One cover shape has to close either half of a cabling box, so 4,000 are needed a year. Datum: x from the middle, y from the port wall's joint toward the cable entry, z from the mounting surface.

The tray has a top flange 94 wide, reaching to y 10, between z 42.3 and 43.5; the space beneath its ends, from x ±41 outward, is free down to z 37. Its side rims have outer faces at x ±54.3; each has a bare hole at y 71.5, z 7.5, with a 120° mouth 6.8 across. The end lip's outer face is at y 86, its top at z 12.5. The floor is 112 wide up to y 36 and 1.2 thick.

Six cables, up to 8.5 mm, leave at 17.5 pitch with their undersides at z 17.8. They are in place before the cover goes on.

It must open by hand with 40 N at most, conduct to the tray, and let no 12.5 mm ball in. Room: 125 wide, 50 high, to y 100.

Opening by hand rules out screws, so the cover itself is the spring. It is 0.8 galvanised DX51D, punched, folded and powder coated. I estimate 22 N to open it, to be tested; 1.2 sheet would be 3.4 times as stiff and pass 40 N.

At the port wall two stepped tabs drop 2 mm and hook 5 mm under the flange's ends, with 0.8 of room, so the cover can swing up on them. The top is notched round the flange.

The sides stand 0.9 outside the rims and are bent 0.6° further in than they sit. Dimples 1.3 high cross that gap and drop 0.4 into the holes' mouths. Their tops stay bare and carry earth. The corners to the end wall are open, so that the sides can spring.

Arches 10 wide, open below, drop over the cables and reach z 27, 0.7 above the thickest. They stop the 12.5 ball. Sunk arrows over the outer arches show where the thumbs push.

CAD program (FreeCAD, mm):

```python
"""Cover."""

from math import radians, tan

import FreeCAD as App
import Part
from FreeCAD import Vector

WIDTH, HALF_LENGTH, HEIGHT = 112, 87.5, 43.5
T, COVER_T, BEND_R = 1.2, 0.8, 1  # the cover is thinner, so that its sides spring under a finger
OUTER_R = BEND_R + T
PLAY = 0.3
END_PLAY = 0.5
SEAM = 0.2
RELIEF_W, RELIEF_PAST = 1.2, 0.6  # reliefs at the ends of bends
CORNER_CUT = OUTER_R + RELIEF_PAST
PORTS, PITCH = 6, 17.5
PORT_X = [(i - (PORTS - 1) / 2) * PITCH for i in range(PORTS)]
SIDE_GAP = 0.9  # the cover's sides pass the rims even where they toe in
STEP_Y = 36  # the floor is full width up to here, under the cover's sides
FLANGE_W, FLANGE_Y = 94, 10
CORNER_R = 3
SMALL_R = 2
CATCH_Y, CATCH_Z, CATCH_D = 71.5, 7.5, 6.8
CATCH_CONE = 120
EAR_Y, SIDE_Y = T + END_PLAY, HALF_LENGTH - COVER_T - SEAM
NOTCH_X, NOTCH_Y = FLANGE_W / 2 + PLAY, FLANGE_Y + END_PLAY
TOP_X, TOP_Y, SIDE_STEP, SIDE_Z = WIDTH / 2 - CORNER_CUT, HALF_LENGTH - CORNER_CUT, STEP_Y + 2 * PLAY, T + PLAY
TAB_W, TAB_ROOT, TAB_TIP, TAB_DROP, TAB_ANGLE = 5, 51, 42, 2, 26  # the tab's step is a slope between two bends, beside a relief
TAB_LAND, TAB_RELIEF = TAB_ROOT - TAB_DROP / tan(radians(TAB_ANGLE)), TAB_ROOT + RELIEF_PAST
DIMPLE_D = 5.4
DIMPLE_H = SIDE_GAP + (CATCH_D - DIMPLE_D) / 2 / tan(radians(CATCH_CONE / 2))
ARROW_Z, STROKE_L, STROKE_W, STROKE_H = 32.7, 5.5, 1, 0.4
ARROW = [(0, ARROW_Z, 90), *[(s * 4.3, ARROW_Z + 3.7, -s * 45) for s in (-1, 1)]]
END_WALL_Z, ARCH_W, ARCH_Z = 14.5, 10, 22
NICK_X, NICK_W, NICK_Z = -35, 4, 17  # small notch between two arches
SIDES = (-1, 1)


def block(x, y, z):
    """A box between two values along each axis."""
    return Part.makeBox(x[1] - x[0], y[1] - y[0], z[1] - z[0], Vector(x[0], y[0], z[0]))


def fillet(shape, radius, points):
    """Round the edges that have their midpoints at the given points."""
    edges = [e for e in shape.Edges if any(e.CenterOfMass.distanceToPoint(Vector(*p)) < 1e-4 for p in points)]
    return shape.makeFillet(radius, edges)


def arch(x, width, z):
    """An opening through the end wall, from its lower edge to a round top centred at z."""
    r, y = width / 2, HALF_LENGTH
    left, right = Vector(x - r, y, z), Vector(x + r, y, z)
    legs = Part.makePolygon([left, Vector(x - r, y, END_WALL_Z), Vector(x + r, y, END_WALL_Z), right])
    crown = Part.Arc(right, Vector(x, y, z + r), left).toShape()
    return Part.Face(Part.Wire([*legs.Edges, crown])).extrude(Vector(0, -COVER_T, 0))


mid, top, bend_z = COVER_T / 2, HEIGHT - COVER_T / 2, HEIGHT - COVER_T - BEND_R

# top and sides; the sides step up over the tray's floor
x = WIDTH / 2 - COVER_T
mid_y = (EAR_Y + SIDE_Y) / 2
inside = fillet(
    block((-x, x), (EAR_Y, SIDE_Y), (0, HEIGHT - COVER_T)),
    BEND_R,
    [(s * x, mid_y, HEIGHT - COVER_T) for s in SIDES],
)
cover = fillet(
    block((-WIDTH / 2, WIDTH / 2), (EAR_Y, SIDE_Y), (0, HEIGHT)),
    BEND_R + COVER_T,
    [(s * WIDTH / 2, mid_y, HEIGHT) for s in SIDES],
)
cover = cover.cut(inside).cut(block((-WIDTH, WIDTH), (0, SIDE_STEP), (0, SIDE_Z)))
ends = [(s * (WIDTH / 2 - mid), y, z) for s in SIDES for y, z in ((EAR_Y, SIDE_Z), (SIDE_Y, 0))]
cover = fillet(cover, SMALL_R, ends)

# end wall with an arch for each cable
inside = fillet(
    block((-TOP_X, TOP_X), (TOP_Y, HALF_LENGTH - COVER_T), (END_WALL_Z, HEIGHT - COVER_T)),
    BEND_R,
    [(0, HALF_LENGTH - COVER_T, HEIGHT - COVER_T)],
)
end_wall = fillet(
    block((-TOP_X, TOP_X), (TOP_Y, HALF_LENGTH), (END_WALL_Z, HEIGHT)),
    BEND_R + COVER_T,
    [(0, HALF_LENGTH, HEIGHT)],
).cut(inside)
arches = [arch(x, ARCH_W, ARCH_Z) for x in PORT_X]
nick = arch(NICK_X, NICK_W, NICK_Z)
cover = (
    cover.cut(block((-WIDTH, WIDTH), (TOP_Y, HALF_LENGTH), (bend_z, HEIGHT)))
    .fuse(end_wall)
    .fuse(block((-WIDTH / 2, WIDTH / 2), (HALF_LENGTH - COVER_T, HALF_LENGTH), (END_WALL_Z, bend_z)))
    .removeSplitter()
    .cut([*arches, nick])
)

# an arrow over each outer arch
length, width = STROKE_L / 2, STROKE_W / 2
stroke = Part.makeWedge(
    -length, -STROKE_H, -width, -width - STROKE_H, -length - STROKE_H,
    length, 0, width, width + STROKE_H, length + STROKE_H,
)
strokes = Part.makeCompound(
    [
        stroke.rotated(Vector(0, 0, 0), Vector(0, -1, 0), angle).translated(Vector(s * PORT_X[-1] + x, 0, z))
        for s in SIDES
        for x, z, angle in ARROW
    ]
)
cover = cover.fuse(strokes.translated(Vector(0, HALF_LENGTH - COVER_T, 0)))
cover = cover.cut(strokes.translated(Vector(0, HALF_LENGTH, 0)))

# notch round the tray's flange
notch = fillet(
    block((-NOTCH_X, NOTCH_X), (-NOTCH_Y, NOTCH_Y), (HEIGHT - COVER_T, HEIGHT)),
    CORNER_R,
    [(sx * NOTCH_X, sy * NOTCH_Y, top) for sx in SIDES for sy in SIDES],
)
relief_y = EAR_Y + TAB_W + RELIEF_W
cover = cover.cut(notch).cut(
    block((-TAB_RELIEF, TAB_RELIEF), (-relief_y, relief_y), (HEIGHT - COVER_T, HEIGHT))
)

# stepped tab that lies under the flange
land = top - TAB_DROP
miter = mid * tan(radians(TAB_ANGLE / 2))
bends = [
    (TAB_ROOT - miter, top + mid, BEND_R + COVER_T),
    (TAB_LAND - miter, land + mid, BEND_R),
    (TAB_LAND + miter, land - mid, BEND_R + COVER_T),
    (TAB_ROOT + miter, top - mid, BEND_R),
]
points = [(x, z) for x, z, r in bends]
outline = [
    (TAB_RELIEF, top + mid),
    *points[:2],
    (TAB_TIP, land + mid),
    (TAB_TIP, land - mid),
    *points[2:],
    (TAB_RELIEF, top - mid),
    (TAB_RELIEF, top + mid),
]
tab = Part.Face(Part.makePolygon([Vector(x, EAR_Y, z) for x, z in outline])).extrude(Vector(0, TAB_W, 0))
for x, z, r in bends:
    tab = fillet(tab, r, [(x, EAR_Y + TAB_W / 2, z)])
tab = fillet(tab, SMALL_R, [(TAB_TIP, EAR_Y, land)])
cover = cover.fuse(tab).fuse(tab.mirror(Vector(0, 0, 0), Vector(1, 0, 0)))

# dimple that snaps into the tray's side hole
for s in SIDES:
    boss, hollow = [
        Part.makeCone(
            DIMPLE_D / 2 + DIMPLE_H,
            DIMPLE_D / 2,
            DIMPLE_H,
            Vector(s * face, CATCH_Y, CATCH_Z),
            Vector(-s, 0, 0),
        )
        for face in (WIDTH / 2 - COVER_T, WIDTH / 2)
    ]
    cover = cover.fuse(boss).cut(hollow)

result = cover.removeSplitter()
Part.show(result)
```
